Finger links of a hand orthosis hinge on a short pin at each side of the finger. There are 14 of this size in each device, 1,400 a year.

Take the inner face of the outer eye as datum and measure outward. The eye is fixed to the pin: 1.7 mm thick, bore 3.1, with a recess 5.6 across and 0.6 deep in its outer face. Inward, after a 0.3 mm gap, comes the turning lobe: 2 mm thick, bore 3.9, countersunk at 90 degrees to 5.3 mm on the skin side.

The pin can only enter from inside the ring, which is 20.5 mm wide. It carries 11 N while the lobe swings through up to 95 degrees, some hundreds of times a session. A joint may also be forced against its stop with 2 N m. The stop bears 11.4 mm from the pivot, so each of the joint's two pins then takes 88 N. Nothing may stand proud toward the skin or outside the eye, and the lobe must stay free. No oil: it is washed daily.

A shoulder settles which half turns. The 3.6 mm journal runs in the lobe's 3.9 mm bore, and the shoulder bears on the eye, so fixing the pin cannot squeeze the lobe. From foot to shoulder is 2.3 mm: the lobe's 2 mm and the 0.3 mm gap.

The foot is 4.6 mm across with a 45-degree cone. It sinks into the countersink and lies flush toward the skin.

The 2.9 mm shank passes the eye. Its outer end is formed with heat into a head 5 mm across and 0.6 high, which lies flush in the recess. The program draws the pin with this head formed. It is turned with a plain shank about 2.8 mm long, of which the last 1.7 mm make the head's 11 mm³.

Acetal runs dry against plastic and stands washing. 11 N over 3.6 x 1.3 mm of plain bore is 2.4 MPa, which is light. The 88 N at a stop act 0.95 mm from the shoulder, in the middle of that bore, and bend the 2.9 mm shank with 84 N mm. That is 35 MPa, and acetal yields at about 65. Turning suits round steps this small, and 1,400 a year would hardly repay a mould.

CAD program (build123d, mm):

```python
"""Pivot pin."""

from typing import NamedTuple
from build123d import *

RIB = 1.1
WALL = 2
ROOF = 1.4
TUNNEL = 2.2
CORD_PLAY = 0.2
EDGE = 0.35                             # chamfer round the arches' ends, the eyes and the pins' heads
EYE_THICK = 1.7
SIDE_GAP = 0.3
PIN_HEAD = 5
PIN_HEAD_HIGH = 0.6
JOURNAL, SHANK = 3.6, 2.9               # the pin in the lobe and in the eye: 35 MPa with 2 N m on a stop
PIN_FOOT, PIN_LAND = 4.6, 0.2           # its turned, countersunk foot lies flush toward the skin
SHANK_LENGTH = EYE_THICK - PIN_HEAD_HIGH


class Ring(NamedTuple):
    """The section of a digit's links, and the sizes that go with it."""
    width: float
    crown: float                        # pivot to the flat top
    under: float                        # pivot to the outside of the band under the digit
    scoop: float                        # pivot to the bottom of the windows
    arch: float                         # length of an arch at a joint
    eye: float                          # across the eyes of its pivots
    point: float                        # pivot to the points of the tip link
    band: float                         # pivot to the front of the tip link's band
    saddle: tuple                       # the tongue that runs on under the fingertip: reach from the pivot, width and rise
    web: float = 8                      # pivot to where a base link's rails begin
    side: float = WALL                  # side walls and lobes; the little finger's are thinner, to pass its joint

    @property
    def cord(self):
        """Height of the cord in its tunnel: its lever about the pivot."""
        return self.crown - ROOF - TUNNEL + CORD_PLAY + RIB / 2

    @property
    def journal(self):
        """Length of a pivot pin from its foot to its shoulder."""
        return self.side + SIDE_GAP


LARGE = Ring(width=24.5, crown=17, under=10, scoop=3, arch=6.5, eye=9.5, point=15.5, band=13, saddle=(21, 15, 3.5))


def pin(ring, outer_end):
    """A shoulder rivet, drawn with its head formed; it goes in from inside the ring with a plain shank. Its origin is the shoulder, which bears on the eye and leaves the lobe free."""
    land = PIN_LAND - ring.journal
    with BuildPart() as stud:
        with BuildSketch(Plane.XZ):
            Polygon((0, -ring.journal), (PIN_FOOT / 2, -ring.journal), (PIN_FOOT / 2, land), (JOURNAL / 2, land + (PIN_FOOT - JOURNAL) / 2),
                    (JOURNAL / 2, 0), (SHANK / 2, 0), *outer_end, align=None)
        revolve(axis=Axis.Z)
    return stud.part


ring = LARGE

result = pin(ring, [(SHANK / 2, SHANK_LENGTH), (PIN_HEAD / 2, SHANK_LENGTH), (PIN_HEAD / 2, EYE_THICK - EDGE), (PIN_HEAD / 2 - EDGE, EYE_THICK), (0, EYE_THICK)])
```
